- A fixed foot on a motor's encoder housing, in which a signal module swivels by hand. Datum: the housing's pad and the swivel axis.
- Pad: a 20.5 hole, M3 threads on a 24 mm square, a flat gasket round the hole.
- Module: its flat underside rests on the foot. It is 28 wide, reaches 14 ahead of the axis and 64 behind.
- Its neck, 15.94 across, hangs down through the foot. It carries an O-ring of 16.5 free diameter, a friction ring that slips at 2 N m, and a retaining ring 14 mm below the underside.
- The foot must come off from outside, with the module on it.
- Coolant splash; it also carries the cable screen's current to the housing.
- 10,000 a year.

Thin walls, a plain bearing bore and electrical contact point to zinc, die cast and then faced, bored and drilled in one set-up.

The retaining ring fixes the total height at 14 mm. I split it into a plate 4 mm thick and 31 mm square on the pad, and a sleeve 10 mm long in the housing's hole. The sleeve is 20.2 mm across at the plate and leaves about 2 mm round the 16 mm bore. The long bore keeps the module from rocking, with 0.06 mm of play. A lead-in of 17.4 mm squeezes the O-ring gently as the neck goes in.

The module slides over the plate, so screw heads can't stand proud. Each corner has a recess down to 2 mm, where an M3 button head, 1.65 mm high, stays under the surface. The screws lie 17 mm from the axis. With the module swung 45 degrees three of them are free, and at 135 degrees the last, so every screw is reached from outside.

The part in build123d (millimetres):

```python
"""Module foot."""

import functools
from build123d import *

STOCK = 0.6  # on cast faces that are machined
NECK_D = 16
SWIVEL_W = 31
SWIVEL_T = 4
SWIVEL_HOLES = 24
SLEEVE_D = 20.2
SLEEVE_L = 10
NECK_LEAD, SWIVEL_SEAT, SWIVEL_RECESS_R = 0.7, 2, 3.2  # swung 45 degrees, the module frees three screws of its foot, and swung 135 the last
CLEAR = {2.5: 2.9, 3: 3.4, 4: 4.5, 5: 5.5, 6: 6.6}


def square_of(spacing):
    return [(a * spacing / 2, b * spacing / 2) for b in (-1, 1) for a in (-1, 1)]


QUARTERS = (0, 90, 180, 270)


def rear_face(z):
    return Plane.XY.offset(z)


def turned(points, rounds=()):
    """A solid of revolution from (radius, z) corners; rounds: (corner, radius)."""
    with BuildPart() as part:
        with BuildSketch(Plane.XZ) as profile:
            Polygon(*points, align=None)
            for corner, radius in rounds:
                fillet(profile.vertices().sort_by_distance((*corner, 0))[0], radius)
        revolve(axis=Axis.Z)
    return part.part


def drafted(sketch, z0, z1, angle, radius=0, bevel=0):
    """A prism that narrows from z0 to z1, with its far edge rounded or bevelled."""
    with BuildPart() as part:
        with BuildSketch(Plane.XY.offset(z0)):
            add(sketch)
        extrude(amount=abs(z1 - z0), taper=angle)
        if radius:
            fillet(part.faces().sort_by(Axis.Z)[-1].edges(), radius)
        if bevel:
            chamfer(part.faces().sort_by(Axis.Z)[-1].edges(), bevel)
        if z1 < z0:
            mirror(about=Plane.XY.offset(z0), mode=Mode.REPLACE)
    return part.part


@functools.cache
def module_foot_casting():
    with BuildSketch() as plate:
        RectangleRounded(SWIVEL_W, SWIVEL_W, (SWIVEL_W - SWIVEL_HOLES) / 2)
    with BuildSketch() as recess, Locations((SWIVEL_HOLES / 2 - SWIVEL_RECESS_R,) * 2):  # keeps a screw's head under the module
        RectangleRounded(20, 20, SWIVEL_RECESS_R, align=Align.MIN)
    with BuildPart() as part:
        add(drafted(plate.sketch, 0, SWIVEL_T + STOCK, 2.5))
        add([Rot(0, 0, a) * drafted(recess.sketch, SWIVEL_T + STOCK, SWIVEL_SEAT, 2.5) for a in QUARTERS], mode=Mode.SUBTRACT)
        add(turned([(0, 0), (SLEEVE_D / 2, 0), (SLEEVE_D / 2 - 0.25, -SLEEVE_L), (0, -SLEEVE_L)]))
        add(turned([(0, -SLEEVE_L), (NECK_D / 2 - 0.9, -SLEEVE_L), (NECK_D / 2 - 0.3, SWIVEL_T + STOCK), (0, SWIVEL_T + STOCK)]), mode=Mode.SUBTRACT)
    return part.part


with BuildPart() as part:
    add(module_foot_casting())
    split(bisect_by=rear_face(SWIVEL_T), keep=Keep.BOTTOM)
    with Locations(rear_face(SWIVEL_T)):
        CounterSinkHole(NECK_D / 2, NECK_D / 2 + NECK_LEAD, counter_sink_angle=60)
        with Locations(*square_of(SWIVEL_HOLES)):
            Hole(CLEAR[3] / 2)

result = part.part
```
